Beside a milling machine's table runs an 18 m chip channel, and this walkway piece covers it while letting chips and coolant through. Taking the channel's centre as datum, its 8 mm walls have their inner faces at 117 mm each side; a bearer at the same level continues from 125 to 225 mm on the outer side. The table's edge stands at 135 mm on the inner side, and the next floor plate begins at 175 mm on the outer side. The table ends 950 mm short of the channel in front and 2,100 mm short at the rear; the floor plates run its whole length. An auger turns in the channel, 11 mm below the rim. A person's foot puts 1 kN on a length of 250 mm. There are two channels a machine and six machines a year; each may be covered in as many pieces as suit.

A flat plate, 300 mm wide and 3 m long, drops into the 310 mm between table and floor plate, which keep it in place without screws. The rearmost has only 900 mm of table beside it: with 10 mm of play its free end can swing 10 × 3,000 / 900 = 33 mm inward, and its outer edge, then at 142 mm, still lies on the bearer. It can be lifted out to clear the channel and weighs about 37 kg. Six cover each channel, which makes 72 a year.

I cut it from 6 mm mild steel, zinc-coated against coolant. Four rows of 24 slots, each 80 × 16 mm, all open over the channel. The slots run lengthwise and leave 40 mm bars across the span. A foot covers at least two bars' width: 1,000 × 234 / 4 = 58,500 N mm on 80 × 6² / 6 = 480 mm³ is 122 MPa, about half the yield stress.

A finger can pass a 16 mm slot, so the auger must stand still whenever someone walks here.

The part in CadQuery (millimetres):

```python
"""Floor grating. The origin is the middle of its underside, which lies on the channel's rim, 20 mm outward of the channel's centre."""

import cadquery as cq

FLOOR_T, FLOOR_L = 6, 3000
GRATING_W = 300
DRAIN_L, DRAIN_W, DRAIN_PITCH, DRAIN_ROW_PITCH, DRAIN_COUNT, DRAIN_ROWS = 80, 16, 120, 48, 24, 4

grating = (
    cq.Workplane("XY")
    .rect(GRATING_W, FLOOR_L)
    .rarray(DRAIN_ROW_PITCH, DRAIN_PITCH, DRAIN_ROWS, DRAIN_COUNT)
    .slot2D(DRAIN_L, DRAIN_W, 90)
    .extrude(FLOOR_T)
)

result = grating
```
